A benchtop chiller bath that weighs up to 57 kg filled needs a floor that joins its four feet to its front and rear frames and carries a 10.5 kg compressor, indoors; 2,500 are needed a year. Measured forward from the cabinet's rear face and sideways from its centreline, M6 feet screw in at 42 and 400 mm, ±100 mm, M6 bolts hold the compressor at 65 and 235 mm, ±58 mm, M4 screws from below hold the side panels at 80 and 370 mm, ±130 mm, M4 pillars stand at 165, +95.5 mm and 248, +107 mm, and an M4 earth stud at 70, -105 mm. The frames' 22 mm deep bottom flanges stand on top, the rear one 238 mm wide from 1.2 mm forward and the front one 275 mm wide up to 443.5 mm, and the side panels stand 281.6 mm apart.

The floor has to carry the compressor between feet that stand 358 mm apart. I cut it by laser from 1.5 mm DC01 steel, bend it, and powder coat it once it is welded to the frames.

Flat sheet would be limp: 281 x 1.5³ / 12 gives a second moment of 79 mm⁴. Turning both long edges up to a height of 18 mm raises it to about 4,800 mm⁴. The ends stay flat, so the frames' flanges lie on the sheet.

At 281 mm wide it leaves 0.3 mm to each side panel. At 435 mm long it reaches about 18 mm under each frame's flange, which gives room for spot welds.

An M6 thread would have only one and a half turns in this sheet. So feet and compressor get 8.7 mm holes for clinch nuts, and the M4 screws and pillars get 5.4 mm ones. The earth stud is pressed into a 4 mm hole.

CAD program (FreeCAD, mm):

```python
"""Base."""

import math

import FreeCAD as App
import Part
from FreeCAD import Vector

DEPTH = 445
WIDTH = 284
FOOT_H = 15
SHEET_T = 1.5
FEET = [(x, y) for x in (42, 400) for y in (-100, 100)]
SIDE_SCREWS = [(x, y) for x in (80, 370) for y in (-130, 130)]
BASE_EARTH = (70, -105)
CLINCH = {4: (5.4, 7.9, 2), 6: (8.7, 11, 4)}  # shank, body, height
COMPRESSOR_X = 150
MOUNTS = [(COMPRESSOR_X + x, y) for x in (-85, 85) for y in (-58, 58)]
LINE_Y = 126
DRIER_X = 198
DRIER_L = 100
DRIER_D = 19
CAPILLARY_X = 165
TIE_EYE = 9.5
TIED = [((DRIER_X + DRIER_L / 2, LINE_Y), (DRIER_D, DRIER_D)), ((CAPILLARY_X, LINE_Y - 10), (22, 2.1))]  # drier and capillary coil: place, section
TIE_POSTS = [(x, y - size[0] / 2 - TIE_EYE) for (x, y), size in TIED]


def holes(z, d, spots, reach=2):
    return [Part.makeCylinder(d / 2, 2 * reach, Vector(x, y, z - reach)) for x, y in spots]


def channel(x, half, bottom, top, r):
    """Edges of an upright U across the base, with both bottom corners rounded."""
    k = r * (1 - math.sqrt(0.5))
    a = Vector(x, -half, top)
    b = Vector(x, -half, bottom + r)
    c = Vector(x, -half + r, bottom)
    d = Vector(x, half - r, bottom)
    e = Vector(x, half, bottom + r)
    f = Vector(x, half, top)
    return [
        Part.LineSegment(a, b).toShape(),
        Part.Arc(b, Vector(x, -half + k, bottom + k), c).toShape(),
        Part.LineSegment(c, d).toShape(),
        Part.Arc(d, Vector(x, half - k, bottom + k), e).toShape(),
        Part.LineSegment(e, f).toShape(),
    ]


def folded(half, bottom, top, t, start, end):
    """Sheet bent up at both sides; the inside radius is one thickness."""
    outside = channel(start, half, bottom, top, 2 * t)
    inside = channel(start, half - t, bottom + t, top, t)
    left, right = [
        Part.makeLine(Vector(start, side * half, top), Vector(start, side * (half - t), top))
        for side in (-1, 1)
    ]
    section = Part.Face(Part.Wire(outside + [right] + inside[::-1] + [left]))
    return section.extrude(Vector(end - start, 0, 0))


half, top = WIDTH / 2 - 1.5, FOOT_H + 18
part = folded(half, FOOT_H, top, SHEET_T, 5, DEPTH - 5)
part = part.cut(
    holes(FOOT_H, CLINCH[6][0], FEET + MOUNTS)
    + holes(FOOT_H, CLINCH[4][0], SIDE_SCREWS + TIE_POSTS)
    + holes(FOOT_H, 4, [BASE_EARTH])
)

result = part
Part.show(result)
```
